Needed: a seal that keeps grease in and salt water and grit out of a steering ball joint, for life, from -30 to +80 °C. 60,000 a year. Heights are from the ball centre.
- Housing: groove 35 mm across, +5 to +9.5, with a 37 mm lip above it.
- Large wire ring round the groove: 40.4 mm inside, occupying +6.6 to +9.75.
- Stud: 19.1 mm land from +19.45 to +25, with a 22 mm collar below. Above +25 it tapers 1:8.
- Small wire ring round the stud end: 24.2 mm inside, 2.65 mm high.
- The knuckle's face comes down to +25.1 when the joint is fitted and may push this part along the stud.
- The stud spins without limit and tilts at least 20 degrees every way.

Chloroprene stands grease, weather and this temperature range. The boot is pressed and cured in a mould that parts at the belly, its widest line, away from both sealing bands.

The lower collar has a 34 mm bore on a 35 mm groove and stays still. The stud turns in the neck, which has a 17.7 mm bore with two grease grooves that leave three lips. A flange beside each ring stops it slipping off.

Tilt sets the dome. The neck is made to sit at +27.5 to +33.2, on the taper, and the knuckle pushes it 8 mm down to the collar. At 20 degrees the far side then spans about 21 mm, and the wall is about 22 mm long. Left where it was, it would have to span about 29 mm.

Two cones meet at a rounded belly 46 mm across. The wall is about 1.5 mm, thin enough to fold, and thicker at the lower root. At 25 degrees the dome is taut.

CAD program (FreeCAD, mm):

```python
"""Boot."""

import math

import FreeCAD as App
import Part
from FreeCAD import Vector

EDGE = 0.5
TAPER_D = 16.55
TAPER = 1 / 8
TAPER_L = 20.5  # runs on under the boot
LAND_D = TAPER_D + TAPER * TAPER_L
SHOULDER = 5
SEAM_H = 0.2
GROOVE_D = 35
GROOVE_W = 4.5
LIP_D = 37
BELLY = (23.5, 15, 5)  # radius and height at which the two cones meet, and its rounding
BOOT_SEAM_Z, BOOT_TOP = 14.5, 33.2
BOOT_NECK_Z = 27.5  # as sold the neck sits on the taper; the knuckle pushes it 8 down, which gives the dome the length to tilt
BIG_FLANGE_D, SMALL_FLANGE_D, FLANGE_T, CONE_START_D, CONE_END_D, CONE_END = 43.6, 27.2, 1.6, 42.6, 28, 29
BOOT_WALL, SQUEEZE, NECK_SQUEEZE, BITE = 1.5, 0.5, 0.7, 0.2
BIG_RING_D = 41.6
BIG_WIRE = 1.2
BIG_RING_Z = 7.2
SMALL_RING_D = 25.2
SMALL_WIRE = 1
COILS, COIL_GAP = 1.5, 0.1
LUBE_Z, LUBE_R = (29.3, 31.3), 0.6  # grease grooves between the neck's three lips


def outline(*corners):
    """Returns a half section as a face: corners (r, z), or (r, z, radius) where they are rounded."""
    points = [Vector(c[0], 0, c[1]) for c in corners]
    starts, ends, arcs = [], [], []
    for i, (r, z, *radius) in enumerate(corners):
        point = points[i]
        start, end, arc = point, point, None
        if radius:
            back = (points[i - 1] - point).normalize()
            ahead = (points[(i + 1) % len(points)] - point).normalize()
            half = back.getAngle(ahead) / 2
            start = point + back * (radius[0] / math.tan(half))
            end = point + ahead * (radius[0] / math.tan(half))
            middle = point + (back + ahead).normalize() * (radius[0] / math.sin(half) - radius[0])
            arc = Part.Arc(start, middle, end).toShape()
        starts.append(start)
        ends.append(end)
        arcs.append(arc)

    edges = []
    for i, arc in enumerate(arcs):
        edges.append(Part.LineSegment(ends[i - 1], starts[i]).toShape())
        if arc:
            edges.append(arc)
    return Part.Face(Part.Wire(edges))


big, small = (BIG_RING_D - BIG_WIRE) / 2 + BITE, (SMALL_RING_D - SMALL_WIRE) / 2 + BITE
heel, bore, lip = GROOVE_D / 2 - SQUEEZE, LAND_D / 2 - NECK_SQUEEZE, SHOULDER + GROOVE_W
belly_r, belly_z, round_r = BELLY
root = BIG_RING_Z + COILS * (BIG_WIRE + COIL_GAP) + BIG_WIRE / 2

# up the outside from the large collar, then down the inside
section = outline(
    (heel + 2 * EDGE, SHOULDER), (BIG_FLANGE_D / 2, SHOULDER, EDGE), (BIG_FLANGE_D / 2, SHOULDER + FLANGE_T, EDGE), (big, SHOULDER + FLANGE_T, EDGE),
    (big, root, EDGE), (CONE_START_D / 2, root, EDGE), BELLY, (CONE_END_D / 2, CONE_END, EDGE), (small, CONE_END, EDGE),
    (small, BOOT_TOP - FLANGE_T, EDGE), (SMALL_FLANGE_D / 2, BOOT_TOP - FLANGE_T, EDGE), (SMALL_FLANGE_D / 2, BOOT_TOP, EDGE),
    (bore + 2 * EDGE, BOOT_TOP), (bore, BOOT_TOP - EDGE), (bore, BOOT_NECK_Z + EDGE), (bore + EDGE, BOOT_NECK_Z),
    (CONE_END_D / 2 - 0.8, BOOT_NECK_Z, 2 * EDGE), (belly_r - BOOT_WALL - 0.2, belly_z, round_r - BOOT_WALL),
    (LIP_D / 2, lip, 2 * EDGE), (heel, lip), (heel, SHOULDER + 2 * EDGE),
)

boot = section.revolve(Vector(0, 0, 0), Vector(0, 0, 1), 360)
boot = boot.cut([Part.makeTorus(bore, LUBE_R, Vector(0, 0, z), Vector(0, 0, 1)) for z in LUBE_Z])

# the mould's parting line
seam = Part.makeTorus(boot.optimalBoundingBox(False, False).XMax - 0.05, SEAM_H, Vector(0, 0, BOOT_SEAM_Z), Vector(0, 0, 1))
boot = boot.fuse(seam)

result = boot
Part.show(result)
```
